Eight sliding bolts hold down the lid of a steam chamber, so 4,800 are needed a year. Radii are from the chamber's axis.

- Locked, each bolt reaches under a stainless flange whose flat underside spans 200 to 207 mm.
- On the way it passes a slot, 44 wide and 12 mm high, in the lid's skirt at 212 to 217 mm. Open, it must clear the skirt.
- It slides in two fixed guides at 227 to 231 and 287 to 291 mm, with windows 30.6 wide and 11.6 mm high.
- A pressed-in 8 mm pin drives it from 267 mm (open) to 245 mm (locked).
- Steam lifts the skirt against the bolt with 4.8 kN.
- The lid may stand 3 mm high when locking starts; the bolt must draw it down.
- It is greased and runs at up to 142 °C.

The bolt is a short beam that also slides on softer stainless. I choose 420 flat bar, sawn, milled and hardened against wear and galling. The pin hole is ground after hardening to 7.98 mm for the press fit.

The section is 30 × 10 mm: 0.6 mm side play and 1.6 mm height play in the guides let it find the flange. The hole is 43 mm from the tip. The tip therefore stands at 224 mm when open, 7 mm clear of the skirt, and at 202 mm when locked, with 5 mm under the flange. A length of 92 mm keeps the tail in the outer guide at 294 mm.

With the skirt load 10 mm from the flange reaction, the outer guide takes about 0.57 kN. Bending is 0.57 × 74.5 = 42 N·m, or 85 MPa.

The tip's underside rises at 30° over 8 mm. This 4.6 mm lead-in catches a lid standing 3 mm high.

The part in CadQuery (millimetres):

```python
"""Lock bolt. Its tip lies on x = 0; the lead-in draws the skirt down."""

from math import radians, tan
import cadquery as cq

BOLT_W = 30
BOLT_T = 10
BOLT_L = 92
BOLT_TIP = 224
BOLT_LEAD = 8
PIN_D = 8
PIN_R = 267

bolt = (
    cq.Workplane("XZ")
    .polyline([
        (BOLT_LEAD, 0),
        (BOLT_L, 0),
        (BOLT_L, BOLT_T),
        (0, BOLT_T),
        (0, BOLT_LEAD * tan(radians(30))),
    ])
    .close()
    .extrude(BOLT_W / 2, both=True)
    .faces(">Z")
    .workplane(origin=(PIN_R - BOLT_TIP, 0, 0))
    .hole(PIN_D - 0.02)
)

result = bolt
```
